- Two crossed jaws of a hand seamer turn on this bolt, 12° relative to each other, thousands of times on an oil film.
- Datum: the seat under the head.
- The jaw hubs lie side by side from 0 to 11.8 mm, each 5.9 mm thick, with 8 mm holes.
- A bought all-metal flange lock nut closes the far side: 1/4-28 UNF, 6 mm high, flange 15 mm across.
- Load: 3.6 kN across the bolt, passed from one hub to the other.
- The jaws must keep a little side play however hard the nut is tightened.
- The user may retighten it with common inch spanners.
- Rain and site dirt. 30,000 a year.

If the nut clamped the hubs, every retightening would change the feel of the jaws. So the nut stops on the bolt instead. A shoulder 11.9 mm long passes through 11.8 mm of hubs and leaves 0.1 mm of side play.

The shoulder is also the bearing, ground to 7.9 mm for the 8 mm holes. Each hub presses on it with 3,560 / (7.9 x 5.9) = 76 MPa, and the shear where the hubs meet is 3,560 / 49 = 73 MPa. The thread stays out of that load path.

I cold head it from boron steel 23MnB4, roll the thread and harden it to class 10.9. A groove of 5.1 mm, 2 mm long, separates shoulder and thread so that the nut can reach its seat. The hexagon is 3/8 in across flats and only 2.2 mm high. The bolt ends 1.3 mm beyond the nut, so the pinched threads at the nut's outer end are fully engaged. Nickel plating covers it.

The model, in CadQuery:

```python
"""Jaw bolt."""

from math import cos, radians, tan
import cadquery as cq

IN = 25.4
BOLT_HOLE = 8
PLAY = 0.1
HUB_W = 11.8
THREAD, PITCH = IN / 4, IN / 28  # 1/4-28 UNF
END_PLAY = 0.1  # of the jaws: the nut is tightened on the bolt's ground shoulder, which is so much longer
BOLT_AF, BOLT_HEAD_H, BOLT_L, BOLT_PLAIN = 3 * IN / 8, 2.2, 19.2, HUB_W + END_PLAY
RELIEF_D, THREAD_FROM = 5.1, BOLT_PLAIN + 2  # a groove between shoulder and thread


def hexagon(af, height):
    """A hexagon on z = 0, its top corners chamfered."""
    cone = cq.Solid.makeCone(af / 2 - 0.2 + height * tan(radians(60)), af / 2 - 0.2, height)
    return (
        cq.Workplane("XY")
        .polygon(6, af / cos(radians(30)))
        .extrude(height)
        .intersect(cq.Workplane(obj=cone))
    )


bolt = (
    hexagon(BOLT_AF, BOLT_HEAD_H)
    .faces("<Z").workplane()
    .circle((BOLT_HOLE - PLAY) / 2).extrude(BOLT_PLAIN)
    .faces("<Z").workplane()
    .circle(RELIEF_D / 2).extrude(THREAD_FROM - BOLT_PLAIN)
    .faces("<Z").workplane()
    .circle(THREAD / 2).extrude(BOLT_L - THREAD_FROM)
    .faces("<Z").edges().chamfer(0.6 * PITCH)
)

result = bolt
```
